- Shows the tilt of a hand-operated rotary table, from 0 to 135°.
- Measure along the tilt axis from the outer face of the fixed pedestal.
- It sits on the clamp disc, which tilts with the table. The disc is 209.94 mm across between 3.5 and 37 mm. A key fixes its angle, yet zero must be set once the table is level.
- Clamping draws the disc slightly towards the pedestal.
- Fixed vernier: on the front of the pedestal, on a drum 232 mm across. It has seven lines, 1° 50' apart, and reads 10 minutes.
- Dials swing past, 128 mm from the axis.
- No load beyond a knock. Coolant, chips and wiping.
- 30 a year.

The zero has to be adjustable, so the scale is a loose ring and not cut into the disc. It is turned from C45 with a 210 mm bore that slides on the disc, and two M6 set screws hold it. They sit underneath, away from the lines.

Outside it is 232 mm, flush with the vernier's drum, so the two sets of lines meet without a step. That also keeps it 12 mm inside the dials' path. The ring starts 0.5 mm from the pedestal and so does not rub when the clamp draws the disc in.

The lines are 1° apart, which is π × 232 / 360 = 2.0 mm. There are 147 of them: 0 to 135°, and 11 more because the vernier spans 11° and still needs partners at full tilt. They are engraved 0.2 mm wide, start at the edge beside the vernier, and are longer at every fifth and tenth degree.

Without figures, the tilt can only be read by counting up to 135 lines from zero. So the tens from 0 to 130 are engraved behind their lines, 3 mm high and in strokes as wide as the lines. They stand upright to a reader in front, where they meet the vernier.

The part in CadQuery (millimetres):

```python
"""Scale ring.

z runs outward along the tilt axis from the middle of the table; the pedestal's outer face is at z = 346.
With the table level, x points up and -y to the front.
"""

import cadquery as cq

TILT, TILT_ZERO = 135, -88  # the range of the tilt; its scale is read in front, where the dials never pass over it
LINE_W, LINES = 0.2, {1: 2.5, 5: 3.5, 10: 4.5}  # width and lengths of the engraved lines on the drums
HEAD_D = 232
OUTER_X = 346
DISC_X = 383
DISC_GAP = 0.5
SCALE_BORE = 210


def marks(count, step, start=0, lengths=LINES):
    """A scale: the angles of its ticks, by their length."""
    return {length: [start + k * step for k in range(count) if every == max(n for n in lengths if k % n == 0)] for every, length in lengths.items()}


TILT_MARKS = marks(TILT + 12, 1, TILT_ZERO)
SCALE_SETS = (150, 210)  # underneath
SET_D, SET_DEPTH = 6, (HEAD_D - SCALE_BORE) / 2 + 1
SCALE_X = OUTER_X + DISC_GAP
FIGURE_H = 3  # height of the figures at the tens
FIGURE_Z = SCALE_X + LINES[10] + 1  # their last stroke, just behind the lines
GRID = (FIGURE_H - LINE_W) / 4
# Each digit is engraved through these points of the grid: across, up
DIGITS = {
    "0": [(0, 0), (2, 0), (2, 4), (0, 4), (0, 0)],
    "1": [(1, 0), (1, 4)],
    "2": [(0, 4), (2, 4), (2, 2), (0, 0), (2, 0)],
    "3": [(0, 4), (2, 4), (1, 2), (2, 2), (2, 0), (0, 0)],
    "4": [(1, 0), (1, 4), (0, 1), (2, 1)],
    "5": [(2, 4), (0, 4), (0, 2), (2, 2), (2, 0), (0, 0)],
    "6": [(2, 4), (0, 4), (0, 0), (2, 0), (2, 2), (0, 2)],
    "7": [(0, 4), (2, 4), (1, 0)],
    "8": [(0, 2), (2, 2), (2, 4), (0, 4), (0, 0), (2, 0), (2, 2)],
    "9": [(0, 0), (2, 0), (2, 4), (0, 4), (0, 2), (2, 2)],
}

ring = (
    cq.Workplane("XY", origin=(0, 0, SCALE_X))
    .circle(HEAD_D / 2)
    .circle(SCALE_BORE / 2)
    .extrude(DISC_X - SCALE_X)
    .edges(cq.selectors.RadiusNthSelector(0))
    .chamfer(0.5)
    .faces(">Z")
    .edges(cq.selectors.RadiusNthSelector(-1))
    .chamfer(1)
)

set_hole = (
    cq.Workplane("YZ", origin=(HEAD_D / 2 + 1, 0, DISC_X - 12))
    .circle(SET_D / 2)
    .extrude(-(SET_DEPTH + 1))
)
for angle in SCALE_SETS:
    ring = ring.cut(set_hole.rotate((0, 0, 0), (0, 0, 1), angle))

# Lines along the drum, from its end face
for length, angles in TILT_MARKS.items():
    places = [cq.Location((0, 0, 0), (0, 0, 1), a) * cq.Location((HEAD_D / 2, 0, 0)) for a in angles]
    lines = (
        cq.Workplane("XY", origin=(0, 0, SCALE_X))
        .pushPoints(places)
        .circle(LINE_W / 2)
        .extrude(length)
    )
    ring = ring.cut(lines)

# Figures at the tens, upright to a reader in front
strokes = []
for tilt in range(0, TILT, 10):
    turn = cq.Location((0, 0, 0), (0, 0, 1), TILT_ZERO + tilt)
    for k, digit in enumerate(reversed(str(tilt))):
        points = [cq.Vector(HEAD_D / 2, (up - 2) * GRID, FIGURE_Z + (3 * k + 2 - across) * GRID) for across, up in DIGITS[digit]]
        for start, end in zip(points, points[1:]):
            plane = cq.Plane((start + end).multiply(0.5), end - start, (1, 0, 0))
            stroke = cq.Workplane(plane).box((end - start).Length + LINE_W, LINE_W, LINE_W)
            strokes.append(stroke.val().moved(turn))
ring = ring.cut(cq.Workplane("XY").newObject(strokes))

result = ring
```
